Background: a UK plug is wired on a stiff carrier and gets its outer body by moulding. Before that, this part must bed the wiring, so that the hot outer melt moves nothing.

Datum: the plug's face, midway between live and neutral; y toward earth, z inward.
- Carrier: 39 x 38 mm, centred on y = 11, back at z = 3.5. Three through holes, 4 mm, widening to 6 mm at the face: (±12.5, 23.5), (0, -2).
- On it: a closed fuse housing, 30.4 x 14 mm, up to z = 12.5; two thermistors, 2.2 mm across, at (±9, -4.1), up to z = 7; pin ends up to z = 14; loose cores and splices above them.
- Cord: 8.5 mm, axis at z = 13.5, leaving toward -y. A crimped ring, 10.2 mm across, sits from y = -9.5 to -12.5. A pull of 100 N must pass through it.
- Room: 39 mm wide, z up to 19.5, 13.5 mm across round the cord.
- 30,000 a year.

Any hollow round the joints would collapse under the next shot, so this part fills all the room round pins, cores and splices. I use TPE, injected round the wired carrier: it flows between thin cores, and the outer body can bond to it.

The block is 36 x 36 mm and rises to z = 15.8. It leaves a ledge of the carrier bare all round for the outer body to grip. A pad raises it to z = 18 over the cores and splices, which lie highest.

Toward the cord a round hump of 11.8 mm encloses the ring and runs 1.2 mm past it. A pull on the cord therefore loads the ring against this plastic and not the cores' joints; the 100 N is to be tested.

The melt runs through the carrier's three holes and fills their 6 mm heads, which rivets the two together. Two 5 mm pockets in the back let the outer body key in against sideways shift only: they have no heads and narrow inward, so what keeps the body from lifting off is its rim, which closes 1.5 mm under the carrier's stepped edge at the face.

The part in build123d (millimetres):

```python
"""Inner moulding. It fills all the room round the joints, cores and thermistors, so that nothing hollow bears the body's melt but the fuse well"""

from build123d import *

DRAFT, CUT = 0.6, Mode.SUBTRACT
CORD_D = 8.5
PIN_PITCH = 22.2
PIN_TIP = 1.4
PIN_TOP = 9.5
CRIMP_TOP = 14
RIVET = (2.2, 1.9, 3.4, 0.6)
PINS = {"line": dict(at=(PIN_PITCH / 2, 0), size=(6.35, 4), out=17.7, top=PIN_TOP, neck=(-9, 3), depth=1),
        "neutral": dict(at=(-PIN_PITCH / 2, 0), size=(6.35, 4), out=17.7, top=CRIMP_TOP, neck=(-9, 3), depth=1),
        "earth": dict(at=(0, PIN_PITCH), size=(4, 8), out=22.7, top=CRIMP_TOP, neck=(0.5, 4.5), depth=0.4)}
TAIL_Z = 13.5
CARRIER, CARRIER_Y, CARRIER_T, CARRIER_LIP, BOSS_TOP = (39, 38, 6), 11, 3.5, 1.5, 5.3
INNER_PAD, INNER_PAD_TOP = [(6.5, -6, 1), (6.5, 3, 10), (17, 21.5, 2), (16.5, 28, 4)], 18  # it covers the earth core and the splices
INNER, INNER_TOP, KEY_D, KEYS = (36, 36, 5), 15.8, (4, 6), [(-12.5, 23.5), (12.5, 23.5), (0, -2)]  # keys: shank and head
CORD_END, CORD_RING, THERMISTOR, THERMISTORS = -9, (10.2, 7.7, 3), (2.2, 2, 7), [(-9, -4.1), (9, -4.1)]  # thermistor: across, from, to
FUSE_X = -2
FUSE_Y = 10.1
FUSE_WELL, FUSE_BOX, FUSE_RIM, FUSE_ROOF = (27.2, 10), (30.4, 14), 11, 12.5
CLIP, CLIP_T, CLIP_W, CLIP_X, CLIP_NECK = (1.9, -100, 3, 40, 1), 0.46, 4.5, 9.5, 3.8
CLIPS = {"live": (FUSE_X + CLIP_X, [(-6, 3, 13.5, 9)]), "load": (FUSE_X - CLIP_X, [(-6, 3, 4.5, 11), (0, 6.6, 10, 11)])}  # x, the corners of its tags
REBATE = 1.6
CATCH_Z = 7
CATCH_W = 4
COVER_L = 30.6
COVER_X = 0.7
PRY = (4.5, 4, 2.6)


def rise(outline, z0, z1, at=((0, 0),), draft=DRAFT, mode=Mode.ADD):
    """Drafted bosses, ribs or cored holes that narrow from z0 toward z1. outline: a face, a diameter, or (x size, y size[, radius])."""
    if not isinstance(outline, Face):
        with BuildSketch() as sketch:
            Circle(outline / 2) if not isinstance(outline, tuple) else RectangleRounded(*outline) if len(outline) > 2 else Rectangle(*outline)
        outline = sketch.face()
    outline = outline if outline.normal_at().Z > 0 else -outline
    solid = Solid.extrude_taper(outline, (0, 0, abs(z1 - z0)), draft) if draft else Solid.extrude(outline, (0, 0, abs(z1 - z0)))
    solid = solid if solid.center().Z * (z1 - z0) > 0 else solid.mirror(Plane.XY)
    add([Pos(x, y, z0) * solid for x, y in at], mode=mode)


def bend_radius(t):
    return max(t, 1.4)


def folded(legs, t):
    """Section of a strip that is folded alike to both sides: flat, angle, flat, ... from the middle, underside at 0."""
    with BuildSketch(Plane.XZ) as section:
        with BuildLine():
            last = Line((0, t / 2), (legs[0], t / 2))
            for angle, length in zip(legs[1::2], legs[2::2]):
                last = JernArc(last @ 1, last % 1, bend_radius(t) + t / 2, angle)
                last = Line(last @ 1, last @ 1 + (last % 1) * length)
            mirror(about=Plane.YZ)
        trace(line_width=t)
    return section.sketch


def prism(outline, z0, z1, at=((0, 0),), draft=0):
    with BuildPart() as piece:
        rise(outline, z0, z1, at, draft)
    return piece.part


def pin(kind):
    p = PINS[kind]
    with BuildPart() as piece:
        rise(p["size"], p["top"], PIN_TIP - p["out"], draft=0)
        rise(p["size"], PIN_TIP - p["out"], -p["out"], draft=30)
        rise((20, 20), *p["neck"], draft=0, mode=CUT)
        rise(tuple(v - 2 * p["depth"] for v in p["size"]), *p["neck"], draft=0)
    return piece.part


def make_line_pin():
    """Its end is riveted over the live clip's tag"""
    d, x, head, high = RIVET
    with BuildPart() as piece:
        add(pin("line"))
        rise(d, PIN_TOP, PIN_TOP + CLIP_T, [(x, 0)], draft=0)
        rise(head, PIN_TOP + CLIP_T, PIN_TOP + CLIP_T + high, [(x, 0)], draft=0)
    return piece.part


FUSE_AT, LINE_PINS = [(FUSE_X, FUSE_Y)], [PINS[kind]["at"] for kind in ("line", "neutral")]


def plug_pins():
    return [Pos(*p["at"]) * pin(kind) for kind, p in PINS.items()]


def clip_place(kind):
    return Pos(CLIPS[kind][0], FUSE_Y, PIN_TOP) * Rot(Z=-90)


def tags(kind):
    """The outline of a clip's flat tags, which are pushed into notches of the fuse well's walls and fill them."""
    with BuildSketch() as sketch:
        for x0, y0, x1, y1 in CLIPS[kind][1]:
            with Locations(((x0 + x1) / 2, (y0 + y1) / 2)):
                Rectangle(x1 - x0, y1 - y0)
    return sketch.face()


def clip(kind):
    """A fuse clip with its axis along y"""
    with BuildPart() as piece:
        extrude(folded(CLIP, CLIP_T), CLIP_W / 2, dir=(0, 1, 0), both=True)
        rise((CLIP_NECK, CLIP_W), 0, CLIP_T, [(0, CLIP_W / 2)], draft=0)
        rise(tags(kind), 0, CLIP_T, draft=0)
    return piece.part


def carrier_plate():
    """The plug's body closes under its stepped edge"""
    with BuildPart() as plate:
        rise(CARRIER, CARRIER_T, CARRIER_LIP, [(0, CARRIER_Y)])
        rise(tuple(v - 2 * CARRIER_LIP for v in CARRIER[:2]) + CARRIER[2:], CARRIER_LIP, 0, [(0, CARRIER_Y)])
    return plate.part


def keys():
    """The inner moulding runs through the carrier into these three heads"""
    return prism(KEY_D[0], 0, CARRIER_T, KEYS, DRAFT) + prism(KEY_D[1], 0, CARRIER_LIP, KEYS, DRAFT)


def fuse_box(top):
    return prism(FUSE_BOX, CARRIER_T, top, FUSE_AT, DRAFT)


def carrier_form():
    """The pin carrier before the pins take their room"""
    line, earth = PINS["line"], PINS["earth"]
    with BuildPart() as carrier:
        add([carrier_plate() - keys(), fuse_box(FUSE_RIM)])
        rise(tuple(v + 0.05 for v in line["size"]), 0, line["neck"][0], LINE_PINS)
        rise((line["size"][0] + 2.4, 10), CARRIER_T, BOSS_TOP, [(x, y - 1.1) for x, y in LINE_PINS])
        rise(tuple(v + 3 for v in earth["size"]), CARRIER_T, BOSS_TOP, [earth["at"]])
        rise(THERMISTOR[0] + 0.1, BOSS_TOP, THERMISTOR[1], THERMISTORS, draft=0, mode=CUT)
        rise(FUSE_WELL, 0, PIN_TOP, FUSE_AT, mode=CUT)
        rise(FUSE_WELL, FUSE_RIM, PIN_TOP, FUSE_AT, mode=CUT)
        add([clip_place(kind) * prism(tags(kind), 0, FUSE_RIM - PIN_TOP) for kind in CLIPS], mode=CUT)
        # the fuse cover's seat and catches, and a pocket that lets a screwdriver under its end
        rise((COVER_L + 0.4, FUSE_WELL[1]), 0, REBATE, [(FUSE_X + COVER_X, FUSE_Y)], mode=CUT)
        rise((CATCH_W + 0.6, FUSE_WELL[1] + 1.2), FUSE_RIM, CATCH_Z, FUSE_AT, draft=0, mode=CUT)
        rise(PRY[:2], 0, PRY[2], [(FUSE_X + COVER_X + COVER_L / 2 + 0.75, FUSE_Y)], mode=CUT)
    return carrier.part


def on_cord(y):
    """On the cord's axis, z toward the tail."""
    return Pos(0, y, TAIL_Z) * Rot(X=90)


def plug_cord():
    """The cord's end with its crimped ring."""
    return on_cord(CORD_END) * (prism(CORD_D, 0, 60) + prism(CORD_RING[0], 0.5, 0.5 + CORD_RING[2]))


def inner_form():
    """The inner moulding's outside: a hump over the cord's ring, a pad over the cores, and two pockets that the body keys into"""
    with BuildPart() as form:
        rise(INNER, CARRIER_T, INNER_TOP, [(0, CARRIER_Y)])
        rise(plug_outline(INNER_PAD), INNER_TOP, INNER_PAD_TOP)
        add(on_cord(0) * prism(CORD_RING[0] + 1.6, 0, CORD_RING[2] + 1.7 - CORD_END))
        rise(KEY_D[1] - 1, INNER_PAD_TOP, CARRIER_T + 3, KEYS[:2], mode=CUT)
    return form.part


def embedded():
    """What the inner moulding flows round, besides the carrier and its cover. The room of the cores and leads is not cut from it"""
    return [Pos(*PINS["line"]["at"]) * make_line_pin(), *plug_pins()[1:], *[clip_place(kind) * clip(kind) for kind in CLIPS], plug_cord(),
            prism(THERMISTOR[0] + 0.1, *THERMISTOR[1:], THERMISTORS)]


def plug_outline(half):
    with BuildSketch() as sketch:
        corners = half + [(-x, y, r) for x, y, r in half[::-1]]
        Polygon(*[c[:2] for c in corners], align=None)
        for x, y, r in corners:
            fillet(sketch.vertices().sort_by_distance((x, y))[0], r)
    return sketch.face()


with BuildPart() as inner:
    add([inner_form(), keys()])
    for piece in (fuse_box(FUSE_ROOF), carrier_form(), *embedded()):
        add(piece, mode=CUT)

result = inner.part
```
